This cap closes the lower end of a gripper's cylinder, seats the return spring and stops the piston. Heights are from the gripper's base face, in mm; nothing may stand below it.

The cylinder's seat is 33 across from z 5.2 upward. Below is a retaining ring, 30.4 inside, whose upper face at z 4 carries the cap. A 30 × 1.5 O-ring keeps dirt out. A breather hole, 2.5 across, opens into the seat at z 11.8.

The descending spring cup must stop at z 12; its flat underside runs from 25.6 to 30.4 across. A rubber washer, 31.4 × 26.6 × 1.5, has to cushion it first by 0.15. The spring is 24 across, swells to 24.7, and needs its seat at z 1.8.

The cup lands with up to 580 N, 60 times a minute. Indoors, 2,000 a year.

The spring wants its seat below the retaining ring, so the cap gets a foot, 27.4 mm across, that reaches down through the ring. It ends 0.3 mm above the base face, with a 1.5 mm floor. The room inside is 25 mm for the swollen spring.

I turn the cap from 6061-T6. The main diameter is 32.92 mm, which centres it in the seat. Its shoulder rests on the ring over a band about 1 mm wide, and 580 N over some 90 mm² is 6 MPa.

The O-ring groove is 2.1 mm wide and 1.2 mm deep from the seat's wall, which squeezes the cord by 0.3 mm.

On top, a rim stands 1.35 mm above the land. The 1.5 mm washer, stretched round it, is proud by 0.15 mm and cushions the cup before metal meets metal at z 12. The land stops at z 10.65, so the breather stays open.

The part in OpenSCAD (millimetres):

```openscad
// Base cap, foot down. Z = 0 is the foot's end, which sits CAP_Z = 0.3 above the gripper's base face.

$fn = 96;

EDGE = 0.3;
LEAD = 0.5;  // lead-in of seats and spigots
BORE_TOP = 43.5;
STROKE = 14.5;
SEAT_D = 33;
CLIP_Z = 2.5;
CLIP_T = 1.5;
BUMPER_T = 1.5;
CUSHION = BUMPER_T / 10;  // the cap's bumper is squeezed so far before the cup lands on the cap's rim
PISTON_H = 9.5;
PISTON_TOP = BORE_TOP - BUMPER_T;
PISTON_Z = PISTON_TOP - PISTON_H;
// depth and width for a 1.5 mm cord
STATIC_GLAND = 1.2;
STATIC_GLAND_W = 2.1;
MAGNET_ROOM = 4.2;
CUP_FLANGE = 1.8;
CUP_Z = PISTON_Z - MAGNET_ROOM - CUP_FLANGE;
CAP_D = 32.92;
CAP_Z = 0.3;
CAP_FLOOR = 1.5;
CAP_SHOULDER = CLIP_Z + CLIP_T - CAP_Z;
CAP_GLAND_Z = CAP_SHOULDER + 2.1;
// rim and foot have one diameter
CAP_RIM_D = 27.4;
CAP_RIM_H = BUMPER_T - CUSHION;
CAP_H = CUP_Z - STROKE - CAP_RIM_H - CAP_Z;
SPRING_ROOM_D = 25;

module cap_profile() {
    r = CAP_D / 2;
    gland = SEAT_D / 2 - STATIC_GLAND;
    rim = CAP_RIM_D / 2;
    room = SPRING_ROOM_D / 2;
    top = CAP_H + CAP_RIM_H;

    outside = [
        [rim - LEAD, 0], [rim, LEAD],
        [rim, CAP_SHOULDER], [r - EDGE, CAP_SHOULDER], [r, CAP_SHOULDER + EDGE],
        [r, CAP_GLAND_Z], [gland, CAP_GLAND_Z],
        [gland, CAP_GLAND_Z + STATIC_GLAND_W], [r, CAP_GLAND_Z + STATIC_GLAND_W],
        [r, CAP_H - EDGE], [r - EDGE, CAP_H],
        [rim, CAP_H], [rim, top - EDGE], [rim - EDGE, top]
    ];
    inside = [
        [room + EDGE, top], [room, top - EDGE],
        [room, CAP_FLOOR], [0, CAP_FLOOR], [0, 0]
    ];
    polygon(concat(outside, inside));
}

rotate_extrude() cap_profile();
```
